Closes each end of a carriage on a 9 x 6.5 mm rail and turns two rows of 2 mm balls back into its body. 200,000 a year. Sizes: out from mid-plane / up from bed, mm.

- Balls leave the rail's grooves (1.04 radius) at 4.85 / 4.5 and enter return bores at 7.98 / 3.83, at up to 1 m/s.
- An insert, put in from the body's side, forms the turns' inner walls: a bar 1 thick, 6.4 to 7.6 up, with a 1 mm radius post at each turn.
- Body: 20 wide, top at 10, ground for a table; 1.25 holes, 1.5 deep, at 8 / 8.6; M1.6 screws at 5.2 / 8.2.
- Seal plate outside: 1.25 locating holes at 8 / 6.2; grease enters at 0 / 8.5 and must reach both turns.
- A 0.3 wire runs along each row at 3.6 / 4.5, in a slot in the rail's groove (0.7 wide, floor at 3.35), and hooks over the cap, 3.65 from the body. It must stay on with the seal off.
- Up to 80 °C.

So many small features in one piece call for a moulding; PA6-GF30 keeps thin scoops stiff. Everything draws along the rail, with 0.5 degrees of draft outside.

The inner face is open, with the outer wall of each ball turn sunk in it: radius 1.6 mm, way 2.4 mm. The insert's pocket is 0.02 mm tight a side, so it needs no fastener. A round scoop of 0.85 mm radius reaches into each rail groove. Its 0.5 mm wide nose starts nearer the body and lies on the wire, so the balls land on the smooth wall behind.

At 3.8 mm thick, the cap has 0.5 mm between turn and wire seat. Two bumps 0.26 mm apart pinch the 0.3 mm wire.

Pegs of 1.3 mm press into the body, and 1.2 mm pips centre the seal plate. A chamber and ducts lead grease from the port to both turns. The cap is 19.6 mm wide and ends 9.7 mm up, clear of the table.

The model, in CadQuery:

```python
"""End cap, drawn face up: Y is the height above the bed, Z points away from the body, whose end face is at Z = 0.

The turn plate is the insert with the turns' inner walls; the wiper is the seal plate.
"""

from math import cos, radians, sin, sqrt, tan
import cadquery as cq

rail_w = 9
rail_h = 6.5
mouth = 0.2  # chamfer at the pegs' tips; the pips have half of it
ball_x, ball_z = 4.85, 4.5  # centres of the loaded balls
path_d = 2.4
turn_r = 1.6
turn_lead = 0.2  # straight between the body and a turn
turn_tilt = 12  # the circuit slopes down, so that the return bore passes under the threads for the table in the body's top
turn_dx, turn_dz = turn_r * cos(radians(turn_tilt)), turn_r * sin(radians(turn_tilt))
turn_x, turn_z = ball_x + turn_dx, ball_z - turn_dz
body_w = 20
top_z = 10
under_z = 2
band_depth = 0.3
screw_x, screw_z = 5.2, 8.2
cap_hole_d = 2
cap_w, cap_t, cap_corner, draft = 19.6, 3.8, 0.7, 0.5
cap_top, cap_under = top_z - band_depth, under_z
cap_gap, cap_roof_r = 0.2, 0.6  # round the rail
pocket_xs, pocket_l, pocket_w, pocket_depth = (2.4, 7.9), 2, 1.2, 1.3  # pockets under the wiper
scoop_r, scoop_start = 0.85, 2.2  # tongue in the rail's groove
nose_w, nose_start = 0.5, 1.4  # its nose lies on the wire in the rail's slot, so that the balls land on the turn's smooth wall
plate_t, plate_under, plate_top = 1, 6.4, 7.6  # its ends lie flush in the cap's sides
guide_r, guide_below, guide_above = 1, 1.4, 2.8  # post that is the inner wall of a turn
plate_grip = 0.02  # a side: the plate is pressed into the cap, which centres it and shuts the oil way
peg_d, peg_l, peg_x, peg_z = 1.3, 1.2, 8, 8.6  # pressed into the body
pip_d, pip_h, pip_x, pip_z = 1.2, 0.4, 8, 6.2  # pips that centre the wiper
port_d, port_z = 1, 8.5  # oil port
duct_w, duct_depth, chamber_h = 1, 1.7, 1.2  # oil way
wire_d, wire_x = 0.3, 3.6
knee_r = 1
slit_w, slit_depth, slit_draft = 0.6, 2, 3  # its seat in a cap, which runs out through the cap's side
bump_r, bump_x, bump_gap = 0.4, 5.4, 0.26  # two bumps in each seat pinch it
hook_r = cap_t - turn_lead - wire_d / 2
nose_x = wire_x + wire_d / 2
SIDES = (1, -1)
screw_places = [(side * screw_x, screw_z) for side in SIDES]
peg_places = [(side * peg_x, peg_z) for side in SIDES]
pip_places = [(side * pip_x, pip_z) for side in SIDES]
turn_plane = cq.Plane(origin=(turn_x, turn_z, turn_lead), xDir=(turn_dx, -turn_dz, 0), normal=(0, 0, 1))  # its Y is the axis of the +X turn


def cap_blank():
    """The drafted outline, open for the rail, with a scoop on each side of the opening."""
    side, foot = cap_w / 2, cap_corner / 2
    wall, roof = rail_w / 2 + cap_gap, rail_h + cap_gap
    scoop_h = sqrt(scoop_r**2 - (ball_x - wall) ** 2)  # half the scoop's height at the wall
    return (
        cq.Workplane("XY")
        .moveTo(wall, cap_under)
        .lineTo(side - foot, cap_under)
        .lineTo(side, cap_under + foot)
        .lineTo(side, cap_top - cap_corner)
        .lineTo(side - cap_corner, cap_top)
        .lineTo(-side + cap_corner, cap_top)
        .lineTo(-side, cap_top - cap_corner)
        .lineTo(-side, cap_under + foot)
        .lineTo(-side + foot, cap_under)
        .lineTo(-wall, cap_under)
        .lineTo(-wall, ball_z - scoop_h)
        .threePointArc((scoop_r - ball_x, ball_z), (-wall, ball_z + scoop_h))
        .lineTo(-wall, roof - cap_roof_r)
        .tangentArcPoint((cap_roof_r, cap_roof_r), relative=True)
        .lineTo(wall - cap_roof_r, roof)
        .tangentArcPoint((cap_roof_r, -cap_roof_r), relative=True)
        .lineTo(wall, ball_z + scoop_h)
        .threePointArc((ball_x - scoop_r, ball_z), (wall, ball_z - scoop_h))
        .close()
        .extrude(cap_t, taper=draft)
    )


def rail_opening(depth):
    return (
        cq.Workplane("XY")
        .rect(rail_w + 2 * cap_gap, 2 * (rail_h + cap_gap))
        .extrude(depth)
        .edges("|Z")
        .fillet(cap_roof_r)
    )


def ball_turns():
    """The balls' way through both turns, with the room for the guide inside each turn."""
    lead = cq.Workplane(turn_plane).slot2D(2 * turn_r + path_d, path_d).extrude(-turn_lead)
    return (
        cq.Workplane(turn_plane)
        .moveTo(0, -path_d / 2)
        .lineTo(turn_r, -path_d / 2)
        .threePointArc((turn_r + path_d / 2, 0), (turn_r, path_d / 2))
        .lineTo(0, path_d / 2)
        .close()
        .revolve(180, (0, 0, 0), (0, -1, 0))
        .union(lead)
        .mirror("YZ", union=True)
    )


def plate_blank(grip=0):
    """The turn plate's bar and the two half-round posts that hang from it. grip: by how much its pocket in the cap is smaller."""
    post_r = guide_r - grip
    post_plane = cq.Plane(origin=(turn_x, turn_z, 0), xDir=turn_plane.xDir, normal=turn_plane.yDir)  # its Y points to -Z
    bar = (
        cq.Workplane("XY", origin=(0, (plate_under + plate_top) / 2, 0))
        .rect(body_w, plate_top - plate_under - 2 * grip)
        .extrude(plate_t - grip)
    )
    return (
        cq.Workplane(post_plane)
        .workplane(offset=-guide_below)
        .moveTo(-post_r, 0)
        .lineTo(-post_r, -turn_lead)
        .threePointArc((0, -turn_lead - post_r), (post_r, -turn_lead))
        .lineTo(post_r, 0)
        .close()
        .extrude(guide_below + guide_above)
        .mirror("YZ", union=True)
        .union(bar)
    )


def saddles(width):
    """What lies inside the wires' hooks."""
    r = hook_r - wire_d / 2
    return (
        cq.Workplane("XZ", origin=(0, ball_z + width / 2, 0))
        .moveTo(nose_x, 0)
        .lineTo(nose_x, turn_lead + sqrt(r**2 - (turn_x - nose_x) ** 2))
        .threePointArc((turn_x, turn_lead + r), (turn_x + sqrt(r**2 - turn_lead**2), 0))
        .close()
        .extrude(width)
        .edges("|Y")
        .edges(">Z")
        .fillet(knee_r - wire_d / 2)
        .mirror("YZ", union=True)
    )


def wire_seats():
    """A slit across each leg of the cap, over the saddle and between the bumps."""
    top, bottom = slit_w / 2, slit_w / 2 - slit_depth * tan(radians(slit_draft))
    bumps = (
        cq.Workplane("XY", origin=(bump_x, ball_z, cap_t))
        .rarray(1, bump_gap + 2 * bump_r, 1, 2)
        .circle(bump_r)
        .extrude(-slit_depth)
    )
    return (
        cq.Workplane("YZ", origin=(wire_x, 0, 0))
        .polyline(
            [
                (ball_z - bottom, cap_t - slit_depth),
                (ball_z + bottom, cap_t - slit_depth),
                (ball_z + top, cap_t),
                (ball_z - top, cap_t),
            ]
        )
        .close()
        .extrude(cap_w / 2)
        .cut(saddles(2 * slit_w))
        .cut(bumps)
        .mirror("YZ", union=True)
    )


def cap_outside():
    """The end cap before its inner face is hollowed: drafted outline, scoops, wire seats, pockets and pips."""
    return (
        cap_blank()
        .union(saddles(nose_w))
        .cut(wire_seats())
        .copyWorkplane(cq.Workplane("XY", origin=(0, 0, cap_t)))
        .pushPoints([(side * x, screw_z) for side in SIDES for x in pocket_xs])
        .slot2D(pocket_l, pocket_w)
        .cutBlind(-pocket_depth, taper=draft)
        .pushPoints(pip_places)
        .circle(pip_d / 2)
        .extrude(pip_h)
        .edges(">Z")
        .chamfer(mouth / 2)
    )


def oil_way():
    """Grease chamber, and ducts past the screws and down the posts to both turns."""
    start = cq.Vector(screw_x, screw_z)
    bend = cq.Vector(turn_x + guide_above * tan(radians(turn_tilt)), turn_z + guide_above)
    end = cq.Vector(turn_x, turn_z)
    along, down = (bend - start).normalized(), (end - bend).normalized()
    start_side = cq.Vector(-along.y, along.x) * (duct_w / 2)
    end_side = cq.Vector(-down.y, down.x) * (duct_w / 2)
    mitre = (start_side + end_side) * (1 / (1 + along.dot(down)))
    chamber = (
        cq.Workplane("XY", origin=(0, plate_top - plate_grip + chamber_h / 2, 0))
        .rect(2 * screw_x, chamber_h)
        .extrude(duct_depth)
    )
    return (
        cq.Workplane("XY")
        .polyline(
            [
                start + start_side,
                bend + mitre,
                end + end_side,
                end - end_side,
                bend - mitre,
                start - start_side,
            ]
        )
        .close()
        .extrude(duct_depth)
        .mirror("YZ", union=True)
        .union(chamber)
    )


nose_slot = cq.Workplane("XY", origin=(0, ball_z, 0)).rect(cap_w, nose_w).extrude(scoop_start)
pegs = cq.Workplane("XY").pushPoints(peg_places).circle(peg_d / 2).extrude(-peg_l)

cap = (
    cap_outside()
    .cut(rail_opening(nose_start))  # blunt tips of the noses
    .cut(rail_opening(scoop_start).cut(nose_slot))  # and of the scoops beside them
    .cut(ball_turns())
    .cut(plate_blank(plate_grip))
    .cut(oil_way())
    .copyWorkplane(cq.Workplane("XY", origin=(0, 0, cap_t)))
    .pushPoints(screw_places)
    .hole(cap_hole_d)
    .pushPoints([(0, port_z)])
    .hole(port_d)
    .union(pegs)
    .edges("<Z")
    .chamfer(mouth)
)

result = cap
```
